This is the lower shell of a 234 g indoor camera that stands on a shelf or hangs under a ceiling. Datum: shelf z = 0 and the turning axis; +y is the back.

- Turning housing above: 60.2 mm across, starts at z 17.5; keep 0.4 mm clear.
- Circuit board, 55 mm across, underside z 4.9, with a lid above. Four 2 mm screws from below, heads 3.8 mm, at (±16.1, ±11.2) hold both. A knock pulls each with 75 N.
- Under the board: steel disc 54 × 2 mm with 7.1 mm holes round those screws, and foam squeezed to 0.7 mm.
- USB-C plug body 12.35 × 6.5 mm, at the back, centre x 0, z 7.5, pulled along y.
- Set-up button at x −12, z 6.9, reached by a pin from the back.
- Rubber ring underneath, 57/47 mm, 1 mm thick.
- Two ST2.9 ceiling screws; disc and board leave room for their heads from x −7 to 0 at y ±14.8.

We need 300,000 a year.

The cup is seen, takes knocks and has many openings, so I mould it in PC-ABS with a 1.8 mm wall and 0.6° draft, parted at the rim. One slide forms the 13.2 × 7.3 mm plug opening and the 2 mm pin hole.

Disc and foam put the floor at z 2.2. Four 6.8 mm posts rise to 4.9 and clamp the board against the lid. The screw heads sink into them, leaving 2.6 mm of plastic: 75 / (π × 3.8 × 2.6) = 2.4 MPa in shear. Their 4.4 mm pockets end 0.1 mm above the floor, so each post hangs on a ring 6.8/4.4 mm across: 75 / (π/4 × (6.8² − 4.4²)) = 3.6 MPa in tension, far below the 50 MPa or so at which PC-ABS yields.

The rubber ring sits in a 0.5 mm recess and stands 0.5 mm proud. The keyholes run along x, across the cable's pull. Beside each 3.2 mm slot I cut a finger free from the floor. Its barb narrows the way to 2.2 mm, so a 2.9 mm screw clicks past it; I estimate 25 N, to be tested.

The model, in FreeCAD:

```python
"""Base cup."""

from math import cos, radians, sin, tan

import FreeCAD as App
import Part
from FreeCAD import Vector

WALL = 1.8
DRAFT = 0.6
CLEAR = 2.3
HEAD_ROOM = 4.4
BOARD_T = 1
BASE_R, CUP_Z, SEAM_Z, SEAM_GAP = 30.1, 0.5, 17.3, 0.4
FLOOR_Z = 2.2
FOOT_R, FOOT_W, FOOT_T = 28.5, 5, 1
BASE_SCREW_R, BASE_SCREW_ANGLE, BASE_SCREW_Z, POST_D = 19.6, 35, 2.3, 6.8
KEYHOLE_Y, KEYHOLE_L, KEYHOLE_W, KEYHOLE_D = 14.8, 7, 3.2, 6.6  # for two ISO 7049 ST2.9 screws
CATCH_L, CATCH_W, CATCH_THROAT, CATCH_SLIT = 10.5, 3.4, 2.2, 1.1  # a sprung finger at each keyhole
BASE_BOARD_Z = 4.9
BASE_BOARD_TOP = BASE_BOARD_Z + BOARD_T
USB_H = 2.56
USB_Z = BASE_BOARD_TOP + USB_H / 2 + 0.3
RESET_X, RESET_Z = -12, BASE_BOARD_TOP + 1
BASE_SCREWS = [(i * BASE_SCREW_R * cos(radians(BASE_SCREW_ANGLE)), j * BASE_SCREW_R * sin(radians(BASE_SCREW_ANGLE))) for i in (-1, 1) for j in (-1, 1)]


def fillet_along(box, axis, radius):
    edges = [e for e in box.Edges if abs(e.tangentAt(e.FirstParameter).dot(axis)) > 0.99]
    return box.makeFillet(radius, edges)


def keyhole():
    """It lies across the USB plug's way. One side is a finger whose barb clicks behind the screw; both free it at about 25 N."""
    side, tip = -KEYHOLE_W / 2, -0.6 * KEYHOLE_L
    back, barb = side - CATCH_W, -side - CATCH_THROAT
    up = Vector(0, 0, FLOOR_Z)
    a, b = Vector(-KEYHOLE_L, side, 0), Vector(0, side, 0)
    c, d = Vector(0, -side, 0), Vector(-KEYHOLE_L, -side, 0)
    slot = Part.Wire([
        Part.LineSegment(a, b).toShape(),
        Part.Arc(b, Vector(-side, 0, 0), c).toShape(),
        Part.LineSegment(c, d).toShape(),
        Part.LineSegment(d, a).toShape(),
    ])
    hole = Part.Face(slot).extrude(up)
    hole = hole.fuse(Part.makeCylinder(KEYHOLE_D / 2, FLOOR_Z, Vector(-KEYHOLE_L, 0, 0)))
    for start, y in ((0, side), (tip - CATCH_SLIT, back - CATCH_SLIT)):
        slit = Part.makeBox(CATCH_L - start, CATCH_SLIT, FLOOR_Z, Vector(start, y, 0))
        hole = hole.fuse(fillet_along(slit, Vector(0, 0, 1), 0.5))
    end_slit = Part.makeBox(
        CATCH_SLIT, CATCH_W + CATCH_SLIT, FLOOR_Z, Vector(tip - CATCH_SLIT, back - CATCH_SLIT / 2, 0)
    )
    root = Part.makeBox(KEYHOLE_W, CATCH_SLIT, FLOOR_Z, Vector(-KEYHOLE_W / 2, side, 0))
    points = [(tip, side), (-0.15, side), (-1.35, barb), (-1.9, barb), (tip, side)]
    catch = Part.Face(Part.makePolygon([Vector(x, y, 0) for x, y in points])).extrude(up)
    return hole.fuse(end_slit).fuse(root).removeSplitter().cut(catch)


def ports():
    # for a USB Type-C plug body of 12.35 x 6.5, and the set-up pin
    y = BASE_R - 6
    plug = Part.makeBox(13.2, 20, 7.3, Vector(-13.2 / 2, y, USB_Z - 7.3 / 2))
    plug = fillet_along(plug, Vector(0, 1, 0), 2)
    pin = Part.makeCylinder(1, 20, Vector(RESET_X, y, RESET_Z), Vector(0, 1, 0))
    return plug.fuse(pin)


top = SEAM_Z - SEAM_GAP / 2
slope = tan(radians(DRAFT))


def drafted(r, z, radius):
    cone = Part.makeCone(r - (top - z) * slope, r, top - z, Vector(0, 0, z))
    bottom = min(cone.Edges, key=lambda e: e.CenterOfMass.z)
    return cone.makeFillet(radius, [bottom])


cup = drafted(BASE_R, CUP_Z, 0.5).cut(drafted(BASE_R - WALL, FLOOR_Z, 0.6))

# seat of the foot ring
seat = Part.makeCylinder(FOOT_R + 0.2, FOOT_T).cut(Part.makeCylinder(FOOT_R - FOOT_W - 0.2, FOOT_T))
cup = cup.cut(seat)

for x, y in BASE_SCREWS:
    cup = cup.fuse(Part.makeCylinder(POST_D / 2, BASE_BOARD_Z - FLOOR_Z, Vector(x, y, FLOOR_Z)))
    cup = cup.cut(Part.makeCylinder(HEAD_ROOM / 2, BASE_SCREW_Z, Vector(x, y, 0)))
    cup = cup.cut(Part.makeCylinder(CLEAR / 2, BASE_BOARD_Z, Vector(x, y, BASE_SCREW_Z)))

slots = keyhole()
mirrored = slots.mirror(Vector(0, 0, 0), Vector(0, 1, 0))
cup = cup.cut(slots.translated(Vector(0, KEYHOLE_Y, 0)))
cup = cup.cut(mirrored.translated(Vector(0, -KEYHOLE_Y, 0)))
cup = cup.cut(ports())

result = cup.removeSplitter()
Part.show(result)
```
